- 240 of these a year form the long edges of a moving deck that carries cinema seats.
- The deck is 2,100 x 1,400 mm outside. Across each end runs an end member 70 mm wide and 70 mm high, which meets this one at a flush right-angled corner.
- Six ribs, 70 mm wide and 70 mm high, meet its inner face at ±75, ±384 and ±534 mm from its middle. A floor sheet lies on top.
- On one side of the deck only the two middle ribs are held up near this piece, so both its ends overhang from there. With the full payload each end member puts 1.9 kN on it, 1,015 mm from the middle, and the outermost ribs up to 1.2 kN each.
- The deck moves with its riders, so needless mass costs drive power.
- People step over this edge; no open ends or sharp corners.

The overhang decides the section. It starts at the middle rib's outer face, 75 + 35 = 110 mm from the middle, so the moment is at most 1.9 × 0.905 + 1.2 × 0.424 = 2.2 kN·m. Box tube of 70 × 70 × 3 mm has a section modulus of about 16,400 mm³, which gives 135 MPa. S235 yields at 1.7 times that, which leaves a margin for jolts. A thicker wall would only add moving mass.

The 70 mm height matches ribs and end members, so the sheet lies flat on all of them. The ends are sawn at 45 degrees, since both tubes are equally wide. The mitre closes the corner without caps, and the tube's own radius rounds the long edges. Left as sawn, though, the outer faces of side and end member would meet in a sharp upright edge at each corner of the deck, which the brief rules out. After welding, that edge is ground to a radius of 3 mm, which still leaves 3 mm of metal there. The model shows this piece's half of the radius, and the end member's designer is asked to draw the other half. Above and below, the wheel follows the edge on into the tube's own radii, where the model keeps a short ridge. The piece is sawn 2,100 mm long outside and 1,960 inside, and the grinding takes 0.9 mm off each tip. It has no holes: ribs and sheet are welded to plain faces, and the same tube fits on either side.

The model, in CadQuery:

```python
"""Deck side."""

import math
import cadquery as cq

DECK_L = 2100
DECK_TUBE = (70, 70, 3)  # w, h, wall
DECK_CORNER = 3  # radius of the deck's upright corner edges, ground after welding


def tan(angle):
    return math.tan(math.radians(angle))


w, h, wall = DECK_TUBE
length = DECK_L - w
mitre = 45

stock = length + 2 * w * tan(mitre)
bore = cq.Workplane("XY").box(stock, w - 2 * wall, h - 2 * wall).edges("|X").fillet(wall)
part = cq.Workplane("XY").box(stock, w, h).edges("|X").fillet(2 * wall).cut(bore)

# mitred ends, long side at -y
long_x = length / 2 + w * tan(mitre)
short_x = length / 2 - w * tan(mitre)
mitred = (
    cq.Workplane("XY")
    .polyline([(-long_x, -w), (long_x, -w), (short_x, w), (-short_x, w)])
    .close()
    .extrude(h, both=True)
)
part = part.intersect(mitred)

# this piece's half of each ground corner
corners = (
    cq.Workplane("XY")
    .pushPoints([(s * DECK_L / 2, -w / 2) for s in (-1, 1)])
    .rect(2 * DECK_CORNER, 2 * DECK_CORNER)
    .extrude(h / 2, both=True)
)
rounds = (
    cq.Workplane("XY")
    .pushPoints([(s * (DECK_L / 2 - DECK_CORNER), DECK_CORNER - w / 2) for s in (-1, 1)])
    .circle(DECK_CORNER)
    .extrude(h / 2, both=True)
)
part = part.cut(corners.cut(rounds))

result = part
```
